Shelves in a reach-in incubator slide on rails that the user moves by hand. One rail hangs on each side wall for each of three shelves.

- Walls 787 mm apart. The shelf is 778 mm wide and 14 mm high, and rests on a 7 mm wide return along its bottom edge.
- The shelf must slide forward without tipping out of the rail at once.
- Load: 160 N per shelf in place, plus the shelf's own 53 N, so 107 N per rail.
- Wall slots take two shoulder rivets, 292 mm before and behind mid-depth, with 3.5 mm tails. The formed tail stands 1 mm proud inside the rail.
- To hook in, the rail starts 10 mm further back and moves forward. The back wall is 333 mm behind mid-depth.
- Rows of 11 mm air holes run 12.7 mm above and below the rivets' line; keep them open.
- Two 19 mm holes lie on the rivets' line itself, 266 mm before and behind mid-depth.
- Condensation, 70% ethanol, up to 60 °C.
- 2,400 a year.

A shelf edge needs support from below and a hold from above, which a C-section gives in one piece. It is 1.2 mm stainless 304 for the wet chamber, laser-cut, folded and passivated. The rivet holes are 3.7 mm, because 3.5 mm, the tails' own size, would leave no clearance to put them in.

The lower lip is 20 mm wide, so the shelf's 7 mm return stays fully on it even when the shelf sits hard to one side. The 13 mm upper lip catches the shelf's back when the front is drawn out. Between them are 16.6 mm for a 14 mm shelf, enough to slide freely.

The outside height of 19 mm covers only 2.3 mm of the 11 mm air holes' edges, but the rail does cover the two 19 mm holes on its line. The length of 616 mm leaves 15 mm to the back wall during hooking in.

In place, 107 N spread over the 584 mm between rivets gives 107 × 584 / 8 = 7,810 N mm. On a section modulus of about 310 mm³ this is 25 MPa. The load of a drawn-out shelf is to be tested.

The model, in OpenSCAD:

```openscad
// Channel.

$fn = 96;

SKIN = 1.2;
KEYHOLE_Y = 292;
STUD_TAIL = 3.5;
STUD_PLAY = 0.2;  // lets the rivets' tails in
CHANNEL_L = 616;
CHANNEL_H = 19;
LOWER_FLANGE = 20;
UPPER_FLANGE = 13;

h = CHANNEL_H / 2;
reach = 10;
eps = 0.1;

// Area inside the bends; both bend radii grow from its corners.
module core() {
    bend = 2 * SKIN;
    translate([-LOWER_FLANGE - reach, -h + bend])
        square([LOWER_FLANGE + reach - bend, CHANNEL_H - 2 * bend]);
}

// Bent sheet; the inner radius is one thickness.
module section() {
    intersection() {
        difference() {
            offset(r = 2 * SKIN) core();
            offset(r = SKIN) core();
        }
        // Flange lengths
        union() {
            translate([-LOWER_FLANGE, -h - eps])
                square([LOWER_FLANGE + eps, h + eps]);
            translate([-UPPER_FLANGE, -eps])
                square([UPPER_FLANGE + eps, h + 2 * eps]);
        }
    }
}

difference() {
    rotate([90, 0, 0])
        linear_extrude(height = CHANNEL_L, center = true)
            section();

    for (s = [-1, 1])
        translate([0, s * KEYHOLE_Y, 0])
            rotate([0, 90, 0])
                cylinder(d = STUD_TAIL + STUD_PLAY, h = 2 * reach, center = true);
}
```
